Each rotor of the drone needs a lower hub that carries two folding blades on top of the motor.

Datum: shaft axis, top of motor.
- Motor: four M3 threads at (±7.5, ±9), 6 mm deep. The shaft's head is 16 mm across and 2.5 high. Openings of 13.9 mm at (0, ±26) go right through its top; the windings begin 8 mm below the top.
- Blades pivot at (0, ±26): roots 24 mm across on 0.8 mm washers, 20 mm across. Each bolt has an 8 mm shoulder and then 7 mm of M6. Its thread must see neither shear nor bending. Over the blades, a 4 mm top bar holds the upper ends of both shoulders.
- Folded blades need a stop.

Each blade pulls outward with about 2.5 kN and lifts with 75 N at 270 mm from the shaft; the motor gives 5 N m. Outdoors; 2,000 a year. Balance matters.

Blade lift sets the material. 75 N at 270 mm is 20 N m. Beside the central bore, two strips 4 mm wide and 9 mm thick remain, with a modulus of 107 mm³: about 190 MPa, plus up to 35 MPa from the blades' pull. In a part that sees this every flight I want 7075-T6, milled from solid.

The bar is 76 x 24 x 6 mm, as wide as the blade roots. A 3 mm pad in the middle adds depth where the bore weakens it, and its sides stop the folded blades.

The 16.05 mm bore centres on the shaft's head. It is milled from the same side as the pivot seats, so both blades sit at the same radius.

Each bolt's shoulder sits 4 mm deep in an 8 mm seat and takes the side load; the top bar holds its upper end, so the thread isn't bent. Only 2 mm of bar would be left for thread, so a 13 mm boss below makes it 6 mm and drops into the motor's opening.

The part in build123d (millimetres):

```python
"""Hub bar."""

import math
from collections import namedtuple
from build123d import *

M3_CLEAR = 3.4
TAP_DRILL = {3: 2.5, 4: 3.3, 5: 4.2, 6: 5, 8: 6.8}
SHAFT_HEAD = (16, 2.5)
HUB_L, HUB_W, HUB_T, HUB_PAD = 76, 24, 6, (26, 3)
HUB_SCREWS = [(x, y) for x in (-7.5, 7.5) for y in (-9, 9)]
PIVOT_R = 26
PIVOT_D = 8
PIVOT_SEAT, PIVOT_BOSS = 4, (13, 4)  # the bolt's shoulder sits in both bars, so that its thread takes no shear or bending
SHOULDER_THREAD = (6, 1, 7)


def sin(degrees):
    return math.sin(math.radians(degrees))


def tan(degrees):
    return math.tan(math.radians(degrees))


def level(z, down=False):
    """A level sketch plane at that height; down turns it over about x."""
    return Plane((0, 0, z), (1, 0, 0), (0, 0, -1 if down else 1))


def anticlockwise(corners):
    corners = [(*c, 0)[:3] for c in corners]
    area = sum(a[0] * b[1] - b[0] * a[1] for a, b in zip(corners, corners[1:] + corners[:1]))
    return corners if area > 0 else corners[::-1]


def outline(corners, plane=Plane.XY):
    """A sketch through corners (x, y) or (x, y, radius)."""
    corners, spans = anticlockwise(corners), []
    for a, (x, y, r), b in zip(corners[-1:] + corners, corners, corners[1:] + corners[:1]):
        at = Vector(x, y)
        p, q = (Vector(a[:2]) - at).normalized(), (Vector(b[:2]) - at).normalized()
        half = p.get_angle(q) / 2
        spans.append((at + p * (r / tan(half)), at + (p + q).normalized() * (r / sin(half) - r), at + q * (r / tan(half))) if r else (at,))
    with BuildSketch(plane) as sketch:
        with BuildLine():
            for span, following in zip(spans, spans[1:] + spans[:1]):
                if len(span) > 1:
                    ThreePointArc(*span)
                if (following[0] - span[-1]).length > 1e-6:
                    Line(span[-1], following[0])
        make_face()
    return sketch.sketch


def turned(profile, at=(0, 0, 0), axis=(0, 0, 1), mode=Mode.ADD):
    """Revolves (radius, height) corners about an axis."""
    frame = Plane(at, z_dir=axis)
    return revolve(outline(profile, Plane(at, frame.x_dir, -frame.y_dir)), Axis(at, axis), mode=mode)


def peg(at, axis, d, height, draft=0, mode=Mode.ADD):
    return turned([(0, 0), (d / 2, 0), (d / 2 - height * tan(draft), height), (0, height)], at, axis, mode)


def bore(at, axis, d, depth, draft=0):
    return peg(at, axis, d, depth, draft, Mode.SUBTRACT)


Drilling = namedtuple("Drilling", "at along d depth tap thread", defaults=(0, 0))
Z = Vector(0, 0, 1)


def tapped(at, way, size, thread, depth=None):
    return Drilling(tuple(at), tuple(way), TAP_DRILL[size], depth or thread + 2, size, thread)


def drill(holes):
    """Cuts drilled and tapped holes, each with its drill's point."""
    cutters = []
    for h in holes:
        mouth = [(h.tap / 2, -1), (h.tap / 2, h.thread), (h.d / 2, h.thread)] if h.tap else [(h.d / 2, -1)]
        cutters.append(turned([(0, -1), *mouth, (h.d / 2, h.depth), (0, h.depth + 0.3 * h.d)], h.at, h.along, Mode.PRIVATE))
    add(cutters, mode=Mode.SUBTRACT)


HUB_PILOT = SHAFT_HEAD[0] + 0.05

with BuildPart() as hub:
    with BuildSketch():
        SlotOverall(HUB_L, HUB_W, rotation=90)
    extrude(amount=HUB_T)
    with BuildSketch(level(HUB_T)):
        Rectangle(HUB_W, HUB_PAD[0])
    extrude(amount=HUB_PAD[1])
    bore((0, 0, 0), Z, HUB_PILOT, HUB_T + HUB_PAD[1])  # centres on the shaft's head
    for s in (1, -1):
        peg((0, s * PIVOT_R, 0), -Z, *PIVOT_BOSS)
        bore((0, s * PIVOT_R, HUB_T), -Z, PIVOT_D, PIVOT_SEAT)
        drill([tapped((0, s * PIVOT_R, HUB_T), -Z, SHOULDER_THREAD[0], HUB_T + PIVOT_BOSS[1] + 1)])
    drill([Drilling((x, y, HUB_T + HUB_PAD[1]), -Z, M3_CLEAR, 9) for x, y in HUB_SCREWS])

result = hub.part
```
